- Half of one breaker pole's insulating case; it carries the live mechanism. 300,000 a year.
- Datum: front x 0, load end y 0, pole's middle z 0. The cover meets it at z 0, the next pole at z 12.7.
- Handle: axis (8.5, 60.5), hub radius 7.5, width 12.7, 3 mm trunnions to z 9.85.
- Cradle: 3.8 mm eye, 1.2 thick, at (35, 71.2).
- Trip lever: 7.4 mm journal at (14.3, 42), to z 10.75; its 3.6 mm square bar continues into the next pole.
- Armature ears: (10.2, 36.8), to z 8.
- Open arm: stops on a line from (24.5, 56.5), falling 24.5°, beyond z 3.9.
- Straps: line 12.4 × 1.6 at y 75.3; load 6.6 × 1.6 at y 25, unmoved by 2.3 N m at the lug.
- Lug: 17 × 10 × 10.2, centred on (31.9, 14.3), tilted 20°.
- Arc chute: x 44–53.2, y 55–66, z to 8.7.
- Rivets: 3 mm, at (11.3, 74.6) and (56, 25); the next pole's 6.6 mm spigots enter 2 mm there.
- Hot gas from a 10 kA fault.

This half has to locate a dozen parts and survive an arc, so I mould it in BMC, a thermoset that does not melt. Compression moulding with all rooms open to z 0 lets one core form them, with 0.6° draft, and lets assembly proceed from one side.

The main room is 10.6 mm deep, which leaves 1.6 to 2.1 mm of wall towards the next pole. A 3.6 mm peg carries the cradle. A straight rib catches the open arm along its edge rather than at a point.

The hole for the armature's ear comes within 0.3 mm of the main room, on the side towards which the latched cradle pulls. BMC will not reliably fill or hold so thin a wall, so a rib from the main room's floor backs it, x 11.6 to 13.2, from y 34.2 to the trip lever's bearing, up to z 5.8. That makes the wall 1.8 mm, and 1.7 mm towards the bearing; a rib from y 35 to 38 only would leave 0.7 mm at its upper corner. The cover holds the other ear in the same way, so I ask its designer for the same rib, mirrored.

Lips reach 3.3 mm past the middle into the cover, and 8 mm beside the arc. In the raised front a tongue that reaches 6.5 mm breaks the seam below the handle. Above the handle there is no tongue as drawn, and gas finds a straight seam, 12 mm or more long, from the main room to the front. The same tongue must be added there from y 68.7 to 73, with its groove in the cover, before the moulds are cut. Two pairs of ribs stand 1.5 mm apart and grip the 1.6 mm load strap by pressing, to keep wiring torque away from the trip setting.

A 6 mm hole passes the trip bar, whose rounded corners span 4.8 mm, so it can turn freely. The rivet seats are 6.7 mm wide and 3.7 mm deep; they also take the neighbour's spigots and line up the poles.

The part in CadQuery (millimetres):

```python
"""Inner base."""

import cadquery as cq
from math import atan2, copysign, cos, degrees, radians, sin, tan


def turned(point, angle, about=(0, 0)):
    """A point given from a pivot, after turning about that pivot."""
    c, s = cos(radians(angle)), sin(radians(angle))
    return (about[0] + c * point[0] - s * point[1], about[1] + s * point[0] + c * point[1])


PITCH = 25.4  # 1 inch a pole, as the bus straps of a bolt-on panelboard
SIDE = PITCH / 2
PARTING = 9  # the mould's parting line, and the half width of the raised front
FLOOR = 10.6
LAP, DEEP_LAP = 3.3, 8  # the base's lips reach so far past the middle
WALL = 11.6  # the mechanism's room begins here
DRAFT = 0.6
JOURNAL = 10.1  # depth of the handle's bearings
SHOULDER, BACK, LINE_BACK = 4.5, 60.4, 57
TOP, LINE_TOP, LINE_FRONT = 79.2, 82.8, 33.7
FRONT = [(SHOULDER, 75.3), (0, 74, 0.4), (0, 20.7, 0.4), (SHOULDER, 19.6)]
PROFILE = [(SHOULDER, 12.4, 0.3), (6.9, 12.4), (6.9, 10.4, 0.3), (9, 10.3), (14.8, 0, 0.6), (26.5, 0, 2), (30.5, 0.8, 2),
           (43.9, 0.8, 0.6), (52, 15), (56, 15), (56, 13.3, 0.4), (BACK, 13.3, 1.2), (BACK, 57, 0.6), (LINE_BACK, 58.2),
           (LINE_BACK, LINE_TOP, 0.6), (LINE_FRONT, LINE_TOP, 0.6), (LINE_FRONT, TOP), (SHOULDER, TOP, 0.4)]
LIP = [(-1, 13.5), (8.5, 13.5), (8.5, 30), (14, 30), (14, 62), (19, 62), (19, 81), (-1, 81)]
TONGUE_X, TONGUE_T, TONGUE_LAP = 2.2, 1.4, 6.5  # a tongue and groove in the front wall: about 10 of creepage to the front face
TONGUE = [(TONGUE_X, 52.3), (TONGUE_X, 22.4, 0.5), (5.4, 22.4)]
BARRIERS = [[(38, 67.5), (42.5, 67.5), (42.5, 77.6), (38, 77.6)],  # deep lips: between cradle and line strap
            [(49.5, 65.5), (58, 65.5), (58, 75.3), (49.5, 75.3)],  # round the hole beside the arc
            [(48, 21), (61, 21), (61, 32), (56.5, 32), (48, 23.5)]]  # round the rivet beside the vent
CORING = [[(38.8, 25.4), (43.2, 14), (43.2, 25.2)], [(51.7, 33), (57.6, 33), (57.6, 45), (51.7, 41)],
          [(12.8, 25.4), (12.8, 21.6), (17, 20.6), (17, 16.2), (26, 19.5), (26, 22), (16, 22)], [(17, 2.2), (33, 2.6), (33, 5.6), (17, 4)],
          [(45.5, 56), (51.5, 56), (51.5, 64), (45.5, 64)], [(27.8, 9), (38.8, 13), (36.4, 19.8), (25.4, 15.8)], [(44, 78), (55, 78), (55, 79.8), (44, 79.8)]]
PANELS = [([(35.4, 14.5), (50.5, 19.9), (50.5, 60), (35.4, 65.3)], 0.25), ([(50, 25), (56.2, 25), (56.2, 58), (50, 60.15)], 0.12),
          ([(10, 12.7), (15, 2.5), (19.4, 2.5), (19.4, 12.7)], 0.2), ([(5.5, 12.7), (5.5, -1), (17.5, -1), (10.3, 12.7)], 0.5),
          ([(50, 12), (61, 12), (61, 25), (50, 25)], 0.3), ([(17.5, 71.6), (34, 71.6), (34, 80), (17.5, 80)], 0.12)]
LEAN, LEAN_FROM, CORNER = 0.9, 66, 1.2  # the sides of the line end, and the bevel of its front corners
RIVETS, SPARE_HOLES = [(11.3, 74.6), (56, 25)], [(54, 70.5), (13.3, 18)]
RIVET_D = 3
SINK_R, HEAD_SINK, TAIL_SINK = 3.35, 2, SIDE - PARTING
HUB_AT, HUB_R, TRUNNION_R = (8.5, 60.5), 7.5, 1.5
SWING, TRIPPED = 19, 5  # to ON or OFF from the window's middle; the tripped lever leans towards ON
LEVER_W = 12.7
LEVER_T = 6.8
WINDOW = (LEVER_T / 2 + HUB_AT[0] * sin(radians(SWING))) / cos(radians(SWING)) + 0.1
LEG_L = 12.5
LEG_ANGLE = 3
ARM_T = 1.5
ARM_Z = 3.9
CONTACT_T = 1
CONTACT_AT = (25.4, 12.2)
WIPE = 0.7
ARM_OPEN = -39
BELLY_AT = (5, -0.6)
BELLY_SLANT = 14.5
ARM_PIVOT = turned((LEG_L, 0), LEG_ANGLE - TRIPPED, HUB_AT)
FIXED_AT = turned((LEG_L, 0), LEG_ANGLE - SWING, (HUB_AT[0] + CONTACT_AT[0] + WIPE, HUB_AT[1] + CONTACT_AT[1]))
STOP_RIB = [(3.6, -2.4, 1), (24, -2.4, 1), (24, 0, 1), (3.6, 0, 1)]  # along the arm's belly; its nose levers a tripped handle to the middle
CRADLE_AT = (35, 71.2)
CRADLE_T = 1.2
CRADLE_PIN = 3.6
FALL = 22.5
EYE_R = 3.4
ARMATURE_AT = (10.2, 36.8)
ARMATURE_W = 11
EAR_REACH = 8
BIMETAL_Y = 31.6
BIMETAL_ENDS = (4.5, 47.8)
PAD_X = 30
SET_SCREW_X = 8.5
NUT_Y = 25.4
BAR_AT = (14.3, 42)
BAR_HUB_R = 3.7
CRUSH = 0.045
LATCH_OD = 4.2
LATCH_L = 8.5
LATCH_FROM = (6.5, 38.1)
STRAP_T, STRAP_R, STRAP_W, FOOT_R = 1.6, 1.3, 12.4, 1.6
FOOT_X = 68.8
FOOT_TOP = 89.5
STRAP_Y = 74.5
SCREW_Y = 84.2
TONGUE_Y = FIXED_AT[1] + CONTACT_T + STRAP_T / 2
LOOP_X, LOOP_R = 42.4, (STRAP_Y - STRAP_T / 2 - TONGUE_Y) / 2  # the strap turns back round a rib
LINE_PATH = [(FOOT_X + STRAP_T / 2, FOOT_TOP), (FOOT_X + STRAP_T / 2, STRAP_Y + STRAP_T / 2, FOOT_R),
             (LOOP_X, STRAP_Y + STRAP_T / 2, LOOP_R), (LOOP_X, TONGUE_Y, LOOP_R), (49.4, TONGUE_Y)]
CLIP_T = 0.3
CLIP_W = 11.6
CLIP_END = 51
LIFT = 6
LUG_AT, LUG_TILT, LUG_W, LUG_L = (31, 14), 20, 10.2, 10
LUG_ENDS = (-7.5, 9.5)
LUG_ROOM = (-1, 6.5)
LOAD_W, LOAD_Y, GRIP_X, GRIP_R = 6.6, 25, (21, 30.5), 0.8  # the strap is pressed in between two pairs of ribs
LOAD_END = turned((LUG_ROOM[1] - STRAP_T / 2, -LUG_L / 2), LUG_TILT, LUG_AT)
LOAD_PATH = [(BIMETAL_ENDS[0], BIMETAL_Y - STRAP_T / 2), (11.5, BIMETAL_Y - STRAP_T / 2, STRAP_R), (17.3, LOAD_Y, STRAP_R),
             (LOAD_END[0] - (LOAD_Y - LOAD_END[1]) * tan(radians(LUG_TILT)), LOAD_Y, STRAP_R), LOAD_END]
CHUTE_W = 17.4
CHUTE_X = (44, 53.2)
CHUTE_Y = 55
CHUTE_H = 11


def mitre(u, v):
    """The shift of a corner between directions u and v when both its sides move 1 to the left."""
    return cq.Vector(-u.y - v.y, u.x + v.x) * (1 / (1 + u.dot(v)))


def outline(corners):
    """The nodes of an outline from corners (x, y), or (x, y, radius) where they are rounded.

    Each node is a point, its shift per unit of inset, and the centre and angle of an arc that starts there.
    """
    if sum(a[0] * b[1] - b[0] * a[1] for a, b in zip(corners, corners[1:] + corners[:1])) < 0:
        corners = corners[::-1]
    points = [cq.Vector(*c[:2]) for c in corners]
    nodes = []
    for i, corner in enumerate(corners):
        point = points[i]
        u = (point - points[i - 1]).normalized()
        v = (points(i + 1) if callable(points) else points[(i + 1) % len(points)]) - point
        v = v.normalized()
        if len(corner) == 2:
            nodes.append((point, mitre(u, v), None, 0))
        else:
            turn = degrees(atan2(u.cross(v).z, u.dot(v)))
            radius = copysign(corner[2], turn)
            centre = point + mitre(u, v) * radius
            nodes.append((centre - mitre(u, u) * radius, mitre(u, u), centre, turn))
            nodes.append((centre - mitre(v, v) * radius, mitre(v, v), None, 0))
    return nodes


def box(x0, y0, x1, y1, radius=0):
    return [(x, y, radius) if radius else (x, y) for x, y in ((x0, y0), (x1, y0), (x1, y1), (x0, y1))]


def band(path, thickness, play=0):
    """The section of a strip bent along a path, whose corners give their inside radius."""
    points = [cq.Vector(*p[:2]) for p in path]
    ways = [(b - a).normalized() for a, b in zip(points, points[1:])]
    left, right = [], []
    for p, point, u, v in zip(path, points, ways[:1] + ways, ways + ways[-1:]):
        for side, sign in ((left, 1), (right, -1)):
            corner = point + mitre(u, v) * (sign * (thickness / 2 + play))
            if u is v:  # an end of the strip
                side.append((corner.x, corner.y))
            else:
                inside = sign * u.cross(v).z > 0
                side.append((corner.x, corner.y, p[2] - play if inside else p[2] + thickness + play))
    return right + left[::-1]


def levels(z0, z1, beyond):
    """The lower and the upper end of a drafted prism, each with its inset."""
    way = 1 if z1 > z0 else -1
    return [(z, way * (z - z0) * tan(radians(DRAFT))) for z in sorted((z0 - way * beyond, z1))]


def drafted(corners, z0, z1, beyond=0):
    """A prism from z0 that narrows towards z1 by the moulds' draft; it may run on beyond z0."""
    ends = levels(z0, z1, beyond)
    nodes = outline(corners)
    faces = []
    for (p, p_in, centre, turn), (q, q_in, _, _) in zip(nodes, nodes[1:] + nodes[:1]):
        if (q - p).Length < 1e-5:  # two arcs that meet
            continue
        a, b = [p + p_in * inset + cq.Vector(0, 0, z) for z, inset in ends]
        c, d = [q + q_in * inset + cq.Vector(0, 0, z) for z, inset in ends]
        if centre is None:
            faces.append(cq.Face.makeFromWires(cq.Wire.makePolygon([a, c, d, b], close=True)))
        else:
            low, high = [centre + cq.Vector(0, 0, z) for z, _ in ends]
            start = (a, b) if turn > 0 else (c, d)
            section = cq.Wire.makePolygon([low, *start, high], close=True)
            wedge = cq.Solid.revolve(section, [], abs(turn), low, high)
            faces.append(cq.Workplane(obj=wedge).faces("%CONE").val())
    caps = [cq.Face.makeFromWires(cq.Wire.assembleEdges([cq.Workplane(obj=face).edges(end).val() for face in faces]))
            for end in ("<Z", ">Z")]
    return cq.Solid.makeSolid(cq.Shell.makeShell(faces + caps))


def pin(centre, radius, z0, z1, beyond=0):
    """A round drafted prism."""
    (low, low_inset), (high, high_inset) = levels(z0, z1, beyond)
    return cq.Solid.makeCone(radius - low_inset, radius - high_inset, high - low, cq.Vector(*centre, low))


def pockets():
    """The rooms of a pole, each with its depth into the base."""
    shelf = 46.6
    ledge = [turned((0, y), FALL, CRADLE_AT) for y in (-29, -32)]
    chamber = [(16, 76.7, 1), (16, 70.9), (WALL, 68.2), (WALL, 28.3), (PAD_X, 28.3), (46.3, 27.3, 1), (49.2, 30.2, 1), (49.2, ledge[1][1], 0.5), ledge[1], ledge[0],
               (45.2, shelf), (42.5, shelf + 3), (42.3, 69.8), (39.1, 67.9), (39.1, 76.7, 1)]
    vent = [(41.6, TONGUE_Y), (41.6, shelf), (53.8, shelf, 0.5), (53.8, shelf - 2, 0.5), (51, shelf - 4.5, 1), (51, 29.5, 2), (45, 23.5, 2), (45, 10.6, 1), (49, 6.8),
            (52, 10.4), (49, 13.2, 1), (49, 22.8, 2), (56, 29.8, 2), (58.2, 30.5, 1), (58.2, 54, 1), (55.2, 56, 1), (55.2, 66.8, 0.5), (52.4, 66.8), (50.4, 69.6), (50.4, TONGUE_Y)]
    lug = [turned(p, LUG_TILT, LUG_AT) for p in box(LUG_ENDS[0] - 0.15, -LUG_L / 2 - 0.15, LUG_ENDS[1] + 0.15, LUG_L / 2 + 0.15)]
    wire_end = [turned(p, LUG_TILT, LUG_AT) for p in box(LUG_ROOM[0], 0, LUG_ROOM[1] - 0.5, LUG_L / 2 + 2)]
    x, y = HUB_AT
    lever, spring, armature = LEVER_W / 2 + 0.25, LATCH_OD / 2 + 0.2, ARMATURE_W / 2 + 0.25
    return [
        (box(-1, y - WINDOW, x, y + WINDOW), lever),
        (box(3, 9, 12, 14.4), 3.5),  # notch to the lug screw and the calibration screw
        ([(10, -1), (49, -1), (49, 6), (33, 6.6), (33, 10), (20, 10), (10, 6.6)], 1.7),  # slot through the load end
        (chamber, FLOOR),
        (vent, 7),  # arc chamber, and a vent with its own mouth in the slanted end
        ([(51.8, 13, 0.5), (55.8, 13), (55.8, 19, 1), (51.8, 19, 1)], 6.8),  # takes the panel's hook
        (box(LATCH_FROM[0] - spring, 29.2, 13, 39), armature),  # armature and the bimetal's root
        (box(LATCH_FROM[0] - spring, 38, LATCH_FROM[0] + spring, LATCH_FROM[1] + LATCH_L + 0.04), spring),
        (band(LOAD_PATH[:-1], STRAP_T, 0.3), LOAD_W / 2 + 0.15),
        (band([(GRIP_X[1], LOAD_Y), *LOAD_PATH[-2:]], STRAP_T, 0.15), LOAD_W / 2 + 0.15),
        ([(WALL - 1, 29.5), (17, LOAD_Y), (19.5, LOAD_Y), (19.5, 29.5)], 3.7),  # lets the calibration screw bend the strap
        (box(SET_SCREW_X - 1.7, 13, SET_SCREW_X + 1.7, 30), 1.7),
        (box(SET_SCREW_X - 2.9, NUT_Y - 0.04, SET_SCREW_X + 2.9, NUT_Y + 2.55), 3.4),
        (lug, LUG_W / 2 + 0.2),
        (wire_end, 3.7),
        (band([*LINE_PATH[:-1], (50.4, TONGUE_Y)], STRAP_T, 0.12), STRAP_W / 2 + 0.15),
        (box(CLIP_END - LIFT - 0.5, STRAP_Y + 1, LINE_BACK + 1, STRAP_Y + STRAP_T + CLIP_T + 0.25), CLIP_W / 2 + 0.2),
        (box(CHUTE_X[0] - 0.2, CHUTE_Y - 0.2, CHUTE_X[1] + 0.2, CHUTE_Y + CHUTE_H + 0.2), CHUTE_W / 2 + 0.15),
        *[([(*c, 0.5) for c in corners], FLOOR) for corners in CORING],
    ]


def round_pockets():
    """The round rooms: centre, radius and depth."""
    return [(HUB_AT, HUB_R + 0.3, LEVER_W / 2 + 0.25), (HUB_AT, TRUNNION_R + 0.2, JOURNAL), (ARMATURE_AT, 1.25, EAR_REACH + 0.3)]


def lips():
    """Where the base reaches past the middle into the cover, and how far."""
    return [(LIP, LAP), (band(TONGUE, TONGUE_T), TONGUE_LAP), *[(corners, DEEP_LAP) for corners in BARRIERS]]


floor = FLOOR + 0.1
half = cq.Workplane(obj=drafted(PROFILE + FRONT, PARTING, -DEEP_LAP)).union(drafted(PROFILE, PARTING, SIDE))
blend = (  # blend along the raised front
    cq.Workplane("XZ", origin=(0, FRONT[-1][1] + 0.4, 0))
    .polyline([(SHOULDER - 1, PARTING), (SHOULDER + 0.2, PARTING), (SHOULDER + 0.2, PARTING + 1.3)]).close()
    .extrude(-(FRONT[0][1] - FRONT[-1][1] - 0.8))
)
half = half.union(blend)
room = cq.Workplane("XY").box(90, 90, SIDE + 1, centered=False).translate((-2, -2, 0))
for corners, reach in lips():
    room = room.union(drafted(corners, 0, -reach))
half = half.intersect(room)
for corners, depth in pockets():
    half = half.cut(drafted(corners, 0, depth, DEEP_LAP))
for centre, radius, depth in round_pockets():
    half = half.cut(pin(centre, radius, 0, depth, DEEP_LAP))

# arc barrier, which guides the arm; a rib that keeps the cradle's tip over its window and the braid off the magnet; bearings
half = half.union(drafted(box(39.6, 49.5, CHUTE_X[0] - 0.3, 67.3), floor, ARM_Z + ARM_T + 0.3))
half = half.union(drafted([(30, 38.7, 0.5), (39, 38.7, 0.5), (39, 43.3, 1), (36.5, 43.3, 1), (34, 40.4, 1), (30, 40.4, 0.5)], floor, CRADLE_T / 2 + 0.25))
half = half.union(drafted(box(WALL - 0.1, 34.2, 13.2, 40), floor, ARMATURE_W / 2 + 0.3))  # backs the wall beside the armature ear's hole; the bearing trims its end
half = half.union(pin(BAR_AT, BAR_HUB_R + 1.8, floor, 7.5))
half = half.cut(pin(BAR_AT, BAR_HUB_R + 0.13, 0, 11, DEEP_LAP))
half = half.union(pin(CRADLE_AT, EYE_R, floor, CRADLE_T / 2 + 0.12))

# the cradle's pivot and its stop beyond reset, the open arm's stop, and the ribs that grip the load strap
half = half.union(cq.Workplane(obj=pin(CRADLE_AT, CRADLE_PIN / 2, 1, -3)).faces("<Z").edges().chamfer(0.4))
half = half.union(drafted(box(19.5, 72.8, 21.7, 77.8, 0.5), floor, 2))
stop = [(*turned(turned((x, y), BELLY_SLANT, BELLY_AT), ARM_OPEN, ARM_PIVOT), radius) for x, y, radius in STOP_RIB]
half = half.union(drafted(stop, ARM_Z + 0.1, ARM_Z, FLOOR - ARM_Z))
grip_y = STRAP_T / 2 + GRIP_R - CRUSH
half = half.union(
    cq.Workplane("XY")
    .pushPoints([(x, LOAD_Y + y) for x in GRIP_X for y in (-grip_y, grip_y)])
    .circle(GRIP_R).extrude(LOAD_W / 2 + 0.2)
)

# ways for the screwdrivers and the wire; despite their names, wire_way is for the lug screw and its driver, driver_way for the wire
half = half.cut(cq.Workplane("YZ", origin=(30, SCREW_Y, 0)).circle(3.05).extrude(30))
half = half.cut(
    cq.Workplane("YZ", origin=(30, 0, 0))
    .polyline([(LINE_TOP - 0.8, 0), (LINE_TOP + 0.2, 8), (LINE_TOP + 0.2, -8)]).close()
    .extrude(30)
)
wire_way = (
    cq.Workplane("YZ", origin=(LUG_ENDS[0] - 0.1, 0, 0)).circle(4.7).extrude(-22)
    .intersect(cq.Workplane("YZ", origin=(LUG_ENDS[0] - 0.1, 0.3, 0)).rect(9.2, 10).extrude(-22))
)
driver_way = cq.Workplane("XZ", origin=(1.7, -4, 0)).circle(3.4).extrude(16)
for tool in (wire_way, driver_way):
    half = half.cut(tool.rotate((0, 0, 0), (0, 0, 1), LUG_TILT).translate((*LUG_AT, 0)))

for hole in RIVETS:
    half = half.cut(pin(hole, SINK_R, SIDE, SIDE - TAIL_SINK))
for hole in RIVETS + SPARE_HOLES:
    half = half.cut(pin(hole, RIVET_D / 2 + 0.25, 0, SIDE + HEAD_SINK, DEEP_LAP))
for hole in SPARE_HOLES:
    half = half.cut(pin(hole, 2.25, SIDE, PARTING))

# the side: it leans in at the line end, and has shallow panels and a ring round the trip bar's hole
half = half.cut(
    cq.Workplane("YZ", origin=(LINE_FRONT - 0.2, 0, 0))
    .polyline([(LEAN_FROM, SIDE), (LINE_TOP + 1, SIDE), (LINE_TOP + 1, SIDE - LEAN)]).close()
    .extrude(LINE_BACK)
)
half = half.cut(
    cq.Workplane("XZ", origin=(LINE_FRONT, TOP, SIDE - LEAN)).polygon(4, 2 * CORNER).extrude(-(LINE_TOP - TOP))
)
half = half.cut(cq.Workplane("XY", origin=(*BAR_AT, SIDE)).circle(5.6).circle(4.6).extrude(0.4, both=True))
rivet_land = cq.Workplane("XY", origin=(*RIVETS[1], SIDE)).circle(5.7).extrude(1, both=True)
for corners, depth in PANELS:
    panel = cq.Workplane("XY", origin=(0, 0, SIDE)).polyline(corners).close().extrude(depth, both=True)
    half = half.cut(panel.cut(rivet_land))
half = half.cut(pin(BAR_AT, BAR_HUB_R - 0.7, PARTING, SIDE))

result = half
```
